A toy robot's right hand is a closed fist made of two shells. This is the shell on the back of the hand, which faces away from the body. The yearly number is 100,000.

Datum is the wrist, where the forearm ends, with the hand hanging down from it. The forearm's end wall is 1.5 mm thick with a 10.3 mm hole. Behind it, from 3.9 to 6.2 mm up, a rib with a 10.4 mm hole houses a rubber ring of 8 × 1.5 mm. The hand turns ±90° by a child's fingers and must stay where it is put. The forearm's halves close round the wrist last.

One 2.2 mm screw comes from the palm, 12.5 mm below the wrist. On the same line a trim disc, 22 mm across with a 4.9 mm peg 2.7 mm long, is cemented to the outside.

The hand is about 30 mm long and takes the first knock when the robot falls sideways.

Half of the wrist joint belongs to this shell, so no separate pin is needed. A half-round neck of 10 mm passes the forearm's hole. A 14 mm flange above it is caught behind the end wall, and an 8 mm journal carries the rubber ring. In its 10.4 mm housing the ring has 1.2 mm of room for a 1.5 mm cord, and this squeeze holds the hand's position. A 5 mm bore keeps the neck from being a thick lump.

The back is a smooth shell with a 1.5 mm wall, up to 12.6 mm high over the seam, and carries half of the thumb. ABS takes the knocks and accepts solvent cement.

A flat at 12.6 mm seats the trim disc, with a 5 mm hole 3 mm deep for its peg. The boss for the palm's screw stands on the same axis. All of it draws in one direction, so a two-plate mould will do.

The part in FreeCAD (millimetres):

```python
"""Fist right back."""

import math
import FreeCAD as App
import Part
from FreeCAD import Vector

THIN = 1.5
DRAFT, PIN_DRAFT = 1.0, 0.6
SCREW_PILOT, SCREW_BOSS = 1.75, 4.8
SPIGOT = 1.0
PIVOT_D = 8
FIST_SCREW = (0, -12.5)
FIST_ROWS = [(-29.5, 5, 2), (-28.3, 10.5, 5), (-25, 14, 9), (-21.5, 15.3, 11.5), (-18, 15.5, 13), (-13.5, 15.8, 14), (-7, 15, 14), (-0.3, 13.5, 13)]
THUMB, THUMB_R, THUMB_ROOT = ((-7, -7), (-21, -12.5)), 5.7, 7.3
HAND_DISC_D, HAND_SEAT = 22, 12.6
ANKLE_PEG_D = 5


def sin(a):
    return math.sin(math.radians(a))


def cos(a):
    return math.cos(math.radians(a))


def tan(a):
    return math.tan(math.radians(a))


def running(steps):
    """The running total of the steps, from 0."""
    run = [0]
    for step in steps:
        run.append(run[-1] + step)
    return run


def bisect(run, s):
    """How many of the rising values lie at or below s."""
    return sum(v <= s for v in run)


def outline(at, radii):
    """A closed wire through the points, with rounded corners."""
    count = len(at)
    ways = [(at[(k + 1) % count] - at[k]).normalize() for k in range(count)]
    turns = []
    for k, (p, r) in enumerate(zip(at, radii)):
        if r:
            bend = ways[k - 1].getAngle(ways[k])
            run = r * math.tan(bend / 2)
            middle = p + (ways[k] - ways[k - 1]).normalize() * (r / math.cos(bend / 2) - r)
            turns.append((p - ways[k - 1] * run, middle, p + ways[k] * run))
        else:
            turns.append((p, p, p))
    edges = []
    for k, (a, m, b) in enumerate(turns):
        if (a - b).Length > 1e-6:
            edges.append(Part.Arc(a, m, b).toShape())
        edges.append(Part.LineSegment(b, turns[(k + 1) % count][0]).toShape())
    return Part.Wire(edges)


def post(d, start, end, draft=PIN_DRAFT):
    """A round post or hole on the screw's axis, d across at level start, narrowing by the draft toward level end."""
    foot, way, length = Vector(start, *FIST_SCREW), Vector(1, 0, 0), end - start
    if draft:
        return Part.makeCone(d / 2, d / 2 - length * tan(draft), length, foot, way)
    return Part.makeCylinder(d / 2, length, foot, way)


def turned(centre, axis, profile):
    """A profile of (radius, level, corner radius) turned about the axis through centre."""
    at = [centre + Vector(-c[0], 0, 0) + axis * c[1] for c in profile]
    radii = [c[2] if len(c) > 2 else 0 for c in profile]
    return Part.Face(outline(at, radii)).revolve(centre, axis, 360)


def beyond(level=0):
    """All that lies on the outer side of a parting plane."""
    return Part.makeBox(400, 800, 800, Vector(level, -400, -400))


def flowing(rows, count):
    """Rows at even steps, on curves that pass through the given ones and never overshoot them."""
    steps = [math.hypot(b[0] - a[0], max(abs(v - u) for u, v in zip(a[1:], b[1:]))) for a, b in zip(rows, rows[1:])]
    rates = [[(v - u) / h for u, v in zip(a, b)] for a, b, h in zip(rows, rows[1:], steps)]
    slopes = [rates[0], *([2 * p * q / (p + q) if p * q > 0 else 0 for p, q in zip(a, b)] for a, b in zip(rates, rates[1:])), rates[-1]]
    run, out = running(steps), []
    for i in range(count):
        s = i * run[-1] / (count - 1)
        k = min(bisect(run, s) - 1, len(steps) - 1)
        t, h = (s - run[k]) / steps[k], steps[k]
        out.append([(1 + 2 * t) * (1 - t) ** 2 * a + t * (1 - t) ** 2 * h * p + t * t * (3 - 2 * t) * b + t * t * (t - 1) * h * q for a, b, p, q in zip(rows[k], rows[k + 1], slopes[k], slopes[k + 1])])
    return out


def inside(rows, wall):
    """The rows that lie one wall inside the given ones."""
    fine = flowing(rows, 300)
    levels = [r[0] for r in fine]

    def size(z, i):
        k = min(max(bisect(levels, z) - 1, 0), len(fine) - 2)
        t = min(max((z - levels[k]) / (levels[k + 1] - levels[k]), 0), 1)
        return fine[k][i] + (fine[k + 1][i] - fine[k][i]) * t

    out = []
    for level in levels[::13]:
        z = levels[0] + wall + (level - levels[0]) * (1 - 2 * wall / (levels[-1] - levels[0]))
        out.append((z, *(s * min(s * size(z + wall * sin(a), i) - wall * cos(a) for a in range(-90, 91, 3)) for i, s in ((1, -1), (2, 1), (3, 1)))))
    return [r for r in out if r[2] - r[1] > 3 and r[3] > 1]


def spline(points, first, last):
    """A smooth cubic curve through the points at parameters 0, 1, 2..., with the given end tangents."""
    n = len(points) - 1
    factors, parts = [0], [first]
    for k in range(1, n):
        factors.append(1 / (4 - factors[-1]))
        parts.append(((points[k + 1] - points[k - 1]) * 3 - parts[-1]) * factors[-1])
    slopes = [last]
    for factor, part in zip(reversed(factors), reversed(parts)):
        slopes = [part - slopes[0] * factor, *slopes]
    after = [p + m * (1 / 3) for p, m in zip(points, slopes)]
    before = [p - m * (1 / 3) for p, m in zip(points, slopes)]
    poles = [points[0], after[0], *(after[k] * 2 - before[k + 1] for k in range(1, n)), before[n], points[n]]
    curve = Part.BSplineCurve()
    curve.buildFromPolesMultsKnots(poles, [4] + [1] * (n - 1) + [4], [float(k) for k in range(n + 1)], False, 3)
    return curve.toShape()


def hull(rows, full, wall=0.0):
    """One half of a sculpted body, lofted along z through rows (z, from, to, height over the parting plane).
    full: 2 gives ellipses, 4 nearly square sections. The half reaches a little past the parting, and has draft all round."""
    rows = flowing(inside(rows, wall) if wall else rows, 26)
    past, middle, reach = 1 + wall / 4, (rows[0][0] + rows[-1][0]) / 2, (rows[-1][0] - rows[0][0]) / 2
    wires = []
    for z, u0, u1, high in rows:
        half, high = (u1 - u0) / 2, high + past
        lean = min(tan(DRAFT) * high, half / 2)

        def spot(u, h):
            return Vector(h - past, (u0 + u1) / 2 + u, z - (z - middle) / reach * (h - past) * tan(DRAFT))

        rise = [abs(sin(k / 2)) ** (2 / full) if 0 < k < 360 else 0 for k in range(361)]
        fine = [spot((half - lean * r) * math.copysign(abs(cos(k / 2)) ** (2 / full), cos(k / 2)), high * r) for k, r in enumerate(rise)]
        run = running([(b - a).Length for a, b in zip(fine, fine[1:])])
        points = [fine[0]]
        for k in range(1, 12):
            s = run[-1] * k / 12
            i = bisect(run, s) - 1
            points.append(fine[i] + (fine[i + 1] - fine[i]) * ((s - run[i]) / (run[i + 1] - run[i])))
        points.append(fine[-1])
        ways = [(spot(-lean, way * high) - spot(0, 0)).normalize() * (run[-1] / 12) for way in (1, -1)]
        wires.append(Part.Wire([spline(points, *ways), Part.LineSegment(fine[-1], fine[0]).toShape()]))
    return Part.makeLoft(wires, True, False, False, 8)


def thumb(wall=0.0):
    ((y, z), tip), r = THUMB, THUMB_R - wall
    end = math.dist(*THUMB) + r
    axis = Vector(0, tip[0] - y, tip[1] - z).normalize()
    return turned(Vector(0, y, z), axis, [(0, -wall / 2), (r - 0.6, -wall / 2), (THUMB_ROOT - wall, 5.5, 5 - wall), (r - 0.1, 13.5, 12 + wall), (r, end, r - 0.4), (0, end)])


def make_fist_left_back():
    """The back of the left fist, about the wrist."""
    rows = [(z, -half, half, back) for z, half, back in FIST_ROWS]
    centre, up = Vector(0, 0, 0), Vector(0, 0, 1)
    half = hull(rows, 2.5)
    half = half.fuse(thumb())
    half = half.fuse(turned(centre, up, [(0, -1.5), (5, -1.5), (5, 1.6), (7, 1.8), (7, 3.4), (PIVOT_D / 2, 3.6), (PIVOT_D / 2, 6.6), (0, 7)]))
    half = half.fuse(post(HAND_DISC_D + 1, 7, HAND_SEAT, 4))
    half = half.cut(post(HAND_DISC_D + 4, HAND_SEAT, 20, 0))

    room = hull(rows, 2.5, THIN)
    room = room.fuse(thumb(THIN))
    room = room.cut(post(SCREW_BOSS, -3, 60, -PIN_DRAFT))
    room = room.cut(beyond(HAND_SEAT - THIN))
    room = room.cut(post(ANKLE_PEG_D + 2.6, HAND_SEAT - 4.4, 14, -DRAFT))

    half = half.cut(room)
    half = half.common(beyond())
    half = half.cut(turned(centre, up, [(0, -4), (2.5, -4), (2.5, 8), (0, 8)]))
    half = half.fuse(post(SCREW_BOSS - 0.5, -SPIGOT, 0, -14))
    half = half.cut(post(SCREW_PILOT + 0.1, -SPIGOT - 0.5, 7.5))
    half = half.cut(post(ANKLE_PEG_D, HAND_SEAT - 3, 14, 0))
    return half.removeSplitter()


piece = make_fist_left_back()

result = piece.mirror(Vector(0, 0, 0), Vector(1, 0, 0))
Part.show(result)
```
